- Two of these bars, one above the other, hold a 0.95 kg computer on the side of a robot's welded steel frame.
- Datum: the middle between two upright posts of 25 mm square steel tube. Their centres are 90 mm to each side, and the bar lies on their outer faces.
- The computer's feet are 3 mm thick, with 4.5 mm holes for M4 × 8 screws. On each bar the holes lie 70 mm toward the front and 4 mm toward the rear of the datum.
- The foot ends 5 mm beyond its holes, and the case begins 6 mm inside them.
- Loads are the computer's weight and the jolts of door sills.
- Inside covers, dry; 400 bars a year.

With half a computer on each bar, about 5 N, stiffness and strength hardly matter. The thread decides the thickness: the M4 × 8 screws reach 5 mm past the feet, and 4 mm steel gives them nearly six turns without a nut behind. S235 welds to the posts.

The bar is a flat laser-cut strip, 188 × 30 mm. It overlaps each post by 16.5 mm and leaves 8.5 mm of the post's face free for the weld bead. The front screw stands 7.5 mm inside the post's edge, so its tip passes beside the tube.

A height of 30 mm, centred on the holes, supports the whole foot and 9 mm of the case's underside. The threads are made after welding, because the two bars must agree with one rigid case.

The model, in FreeCAD:

```python
"""Computer bar. Two of them span the right posts, and carry the computer just behind the front cover.

The bar is drawn lying flat. The origin is midway between the posts, on their outer faces and level with the holes;
x runs to the rear, y down, and z out from the posts.
"""

import FreeCAD as App
import Part
from FreeCAD import Vector

FLOOR_T = 4
POST_Y = 90
COMPUTER_Y, BAR_H = -150, 30
TOWER_Y = -117
COMPUTER_HOLES = 74
SCREW_D = 4

length = 2 * POST_Y + 8
bar = Part.makeBox(length, BAR_H, FLOOR_T, Vector(-length / 2, -BAR_H / 2, 0))
corners = [e for e in bar.Edges if e.BoundBox.ZLength > FLOOR_T / 2]
bar = bar.makeFillet(2, corners)

for e in (-1, 1):
    x = COMPUTER_Y - TOWER_Y + e * COMPUTER_HOLES / 2
    bar = bar.cut(Part.makeCylinder(SCREW_D / 2, FLOOR_T + 2, Vector(x, 0, -1)))

result = bar
Part.show(result)
```
